Under the membrane of a 47 mm filter holder lies a thin perforated screen, and under that we need a spacer that holds it up and lets the filtrate run away beneath.

Zero is the floor of the housing's recess, which is 43 in diameter and 1.0 deep. The spacer must finish flush with the recess's edge. In the floor are six radial gutters, 3 wide and 60° apart, out to 20.3 from the centre, and a central outlet of 7.5, opening to 7.9 at the floor. The screen above is 0.4 thick, with 0.8 holes at 1.3 pitch over a 40.7 circle.

When the membrane clogs, 20 bar presses on the whole screen. The piece drops in loose, at any angle, and tips out for washing. It sees water, ethanol, 134 °C steam and 180 °C dry heat. 2,000 a year, and no money for a die.

This is a flat grid, cut by laser from 1 mm 316 sheet, so the sheet sets the flush height and no die is needed. It is tumbled to take off the burrs, then PTFE coated.

The outside is 42.6, which drops freely into the recess. Inside the rim are five ring ribs, a 2.7 hub and six spokes, all ribs 0.8 wide, no wider than the screen's holes, so that they hardly ever shut one. The slots between rings are 2.5 wide, a short span for a 0.4 screen. Spokes and gutters are both 60° apart, so every slot meets a gutter at any angle; a spoke centred over one still leaves 1.1 mm each side.

The critical place is the outlet, where the hub hangs on its spokes. Each carries about 19 N at 20 bar, giving some 26 N mm on a section of 0.133 mm³, or about 195 MPa. Yield is about 205, so this needs a pressure test.

The model, in build123d:

```python
"""Underdrain screen."""

from build123d import *

OPEN_D = 40.7  # 13 cm2 of filter area
DRAIN_D, DRAIN_T, DRAIN_RIB = 42.6, 1, 0.8  # the ribs are no wider than a hole of the support screen
DRAIN_RINGS, DRAIN_PITCH, DRAIN_SPOKES = 6, 3.3, 6

with BuildPart() as drain:
    with BuildSketch():
        Circle(DRAIN_D / 2)
        for ring in range(DRAIN_RINGS):
            Circle(OPEN_D / 2 - ring * DRAIN_PITCH, mode=Mode.SUBTRACT)
            Circle(OPEN_D / 2 - (ring + 1) * DRAIN_PITCH + DRAIN_RIB)
        with PolarLocations(0, DRAIN_SPOKES // 2, angular_range=180):
            Rectangle(OPEN_D + DRAIN_RIB, DRAIN_RIB)
    extrude(amount=DRAIN_T)

result = drain.part
```
